To measure travel, an infrared reflectance sensor looks at a marked part that turns with a 41 mm drive wheel. Design that marked part.

It sits on a hub with a hexagon 12.7 mm across flats and 14.4 mm over its rounded corners, between a 15 mm flange and the wheel's boss. Flange and retaining ring are 7.65 mm apart and the boss takes 7 mm of that; leave at least 0.1 mm free. The wheel's rim surrounds it with a bore of 24.9 mm.

The sensor looks at a spot 10.6 mm from the axle. Behind the marks it sees black polypropylene, whose carbon black absorbs infrared. Each signal edge may stand for 15 mm of travel at most. To the eye the part should match the black wheel. The load is only its own inertia. We fit 1,000 a year.

One wheel turn is 128.8 mm, so at least nine edges are needed. Six points and six gaps give twelve, or 10.7 mm each. Points and gaps both span 30 degrees, which gives an even signal.

The gaps are simply open, because the wheel behind already absorbs infrared. The points must reflect it, so the part is aluminium. It is laser-cut, tumbled matt, anodised, and dyed with an organic black that infrared passes: dark to the eye, bright to the sensor.

Sheet of 0.5 mm leaves 0.15 mm end play. The points run from 8.5 to 12.3 mm radius, round the sensor's spot and just inside the rim.

A hexagonal hole, 13 mm across flats, keys the star to the hub without a fastener. About 1 mm of metal remains outside the hole's corners.

The model, in CadQuery:

```python
"""Encoder target."""

import math
import cadquery as cq

TARGET_D, TARGET_ROOT_D, TARGET_T, TARGET_MARKS = 24.6, 17, 0.5, 6
HEX_AF = 12.7
HEX_PLAY = 0.15


def polar(r, angle):
    return r * math.cos(math.radians(angle)), r * math.sin(math.radians(angle))


tooth = (
    cq.Workplane("XY")
    .lineTo(*polar(TARGET_D / 2, -90 / TARGET_MARKS))
    .threePointArc((TARGET_D / 2, 0), polar(TARGET_D / 2, 90 / TARGET_MARKS))
    .close()
    .extrude(TARGET_T)
)

target = cq.Workplane("XY").circle(TARGET_ROOT_D / 2).extrude(TARGET_T)
for i in range(TARGET_MARKS):
    target = target.union(tooth.rotate((0, 0, 0), (0, 0, 1), i * 360 / TARGET_MARKS))

hexagon = (
    cq.Workplane("XY")
    .polygon(6, (HEX_AF + 2 * HEX_PLAY) / math.cos(math.radians(30)))
    .extrude(TARGET_T)
)

result = target.cut(hexagon)
```
